A battery drawer hangs between two telescopic slides, which are fixed to a welded frame. The width between them varies from frame to frame, and the slides jam if squeezed or spread. A packing piece on each side of the drawer takes up the difference.

- Gap to fill, each side: 0 to 2.3, nominally 1.2.
- Drawer side: flat, 1,036 long. Slide: flat, 90 high.
- Five M8 screws join them, 220 apart, the middle one at the drawer's mid-length, 41.5 above its underside. The flat starts 11 above that underside.
- Each slide bears 1.6 kN, and 1.1 kN m when drawn out.
- Fitted with the screws already in the drawer. Damp air.
- 120 a year.

Since the right thickness is known only when the drawer meets its frame, the shim is one outline cut from several sheets. The nominal one is 1.21, and the fitter chooses up to 2.28, or none.

The outline is a strip 940 x 50 with 6 radius corners. It backs the joint along all five screws, with 30 beyond the end ones. Half its height, 25, stays within the flat above the drawer's bend.

The holes are 10 for M8 screws, so the strip hangs on them while the slide is brought up, whatever the small errors in pitch. The joint's clamping carries the load, not the holes.

I use stainless 304 because it needs no paint, whose thickness would spoil the choice, and doesn't rust in the joint. The laser cuts every thickness from the same program.

CAD program (CadQuery, mm):

```python
"""Rail shim. The origin is at the middle screw, 41.5 above the drawer's underside; x runs along the drawer, z through the thickness."""

import cadquery as cq

SHIM_T = 1.21
TRAY_R = 6
RAIL_PITCH = 220
TRAY_SCREWS = 5
RAIL_SHIM, RAIL_SHIM_HOLE_D = (940, 50), 10  # on each side of the drawer, SHIM_T nominal; chosen from none to 2.28 so that the slides run free in the welded frame
TRAY_RAIL_HOLES = [((n - (TRAY_SCREWS - 1) / 2) * RAIL_PITCH, 0) for n in range(TRAY_SCREWS)]

shim = (
    cq.Workplane("XY")
    .rect(*RAIL_SHIM)
    .extrude(SHIM_T)
    .edges("|Z")
    .fillet(TRAY_R)
    .faces(">Z")
    .workplane(origin=(0, 0, SHIM_T))
    .pushPoints(TRAY_RAIL_HOLES)
    .hole(RAIL_SHIM_HOLE_D)
)

result = shim
```
